The middle of a hovercraft's equipment box needs a fixed cover, five a year. Take the middle of its front edge as datum. The box is 250 mm long, and the cover shares the 7 mm walls centred 108 mm to each side with two removable hatches. A camera head's pan drive is lowered in from above and hangs through the cover. It reaches 42 mm to each side and from 40 to 147 mm aft, and sways by 2 mm. In front it is round; behind, its widest corner is rounded to 4 mm and reaches 39 mm to the side and 146 mm aft. Two of the head's rubber mounts stand on the cover 60 mm to each side, 165 mm aft, with about 20 N on each, and a jolt stop stands between them; all three screw into M4 inserts that take a 6 mm hole and reach into the wood below. A rocker switch clips in 70 mm to starboard, 205 mm aft. It needs a hole of 19.2 × 13 mm in a panel 0.8 to 3 mm thick. Rain and spray fall on the cover. A plywood rim, 4 mm wide and 12 mm high, is glued on top round the pan drive's opening, and keeps out the water that runs over the cover.

A flat cover with openings is a routing job: 4 mm plywood, painted, and glued to the walls below. It is 215.5 mm wide, so it ends a quarter of a millimetre short of each wall's middle and leaves the other half to the hatch.

The opening for the pan drive is 90 × 116 mm, from 36 to 152 mm aft. That clears the drive by 3 mm at the sides, 4 in front and 5 behind, more than its 2 mm of sway. Its corners have an 11 mm radius, which leaves 5.6 mm round the drive's own corner.

Three 6 mm holes in a row take the inserts of mounts and jolt stop. Between their edges and the opening there are at least 10 mm of wood, and the inserts hold mostly in the timber underneath.

The switch's clips can't grip 4 mm, so a 27 × 21 mm recess in the underside, 2 mm deep, leaves 2 mm there. Small rounds at the corners of the switch's hole let a rotating cutter clear them for the square body. A recess from above would be a cup: rain would stand 2 mm deep round the switch and seep through its hole into the box. So the top stays flat there, and the switch's flange lies on it, bedded in silicone sealant, with a rubber cap over the rocker.

CAD program (CadQuery, mm):

```python
"""Lid.

+x is port, +y is aft, and z = 0 is the underside. The middle of the front edge lies at (0, 180).
"""

import cadquery as cq

INSERT_PILOT = 6
CELL_R = 11
BOX_L = 250
BOX_Y = 180
LID_T = 4
BAY_X = 108
HATCH_GAP = 0.5
BOX_MID = BOX_Y + BOX_L / 2
RIB_AT = 345
SWITCH_WAY = -70
PAN_WELL = (0, 274, 90, 116)
SWITCH_AT, SWITCH_HOLE, SWITCH_RECESS, SWITCH_PANEL = (SWITCH_WAY, 385), (19.2, 13), (27, 21), 2  # its clips take a panel of 0.8 to 3
PAN_Y = 252
DAMPER_X = 60
DAMPER_Y = RIB_AT - PAN_Y


def both_sides(points):
    return [(side * x, *rest) for side in (1, -1) for x, *rest in points]


REAR_DAMPERS = both_sides([(DAMPER_X, PAN_Y + DAMPER_Y)])
SNUBBERS = [(0, PAN_Y + y) for y in (-DAMPER_Y, DAMPER_Y)]

pan_well = (
    cq.Workplane("XY", origin=(*PAN_WELL[:2], 0))
    .rect(*PAN_WELL[2:])
    .extrude(LID_T)
    .edges("|Z")
    .fillet(CELL_R)
)
switch_hole = (
    cq.Workplane("XY", origin=(*SWITCH_AT, 0))
    .rect(*SWITCH_HOLE)
    .extrude(LID_T)
    .rarray(SWITCH_HOLE[0] - 2, SWITCH_HOLE[1] - 2, 2, 2)  # the cutter clears the corners
    .circle(1.5)
    .extrude(LID_T)
)
switch_recess = (  # in the underside, where it holds no rain
    cq.Workplane("XY", origin=(*SWITCH_AT, 0))
    .rect(*SWITCH_RECESS)
    .extrude(LID_T - SWITCH_PANEL)
    .edges("|Z")
    .fillet(3)
)

lid = (
    cq.Workplane("XY")
    .center(0, BOX_MID)
    .rect(2 * BAY_X - HATCH_GAP, BOX_L)
    .extrude(LID_T)
    .cut(pan_well)
    .cut(switch_hole)
    .cut(switch_recess)
    .faces(">Z")
    .workplane(origin=(0, 0, 0))
    .pushPoints([*REAR_DAMPERS, SNUBBERS[1]])
    .hole(INSERT_PILOT)
)

result = lid
```
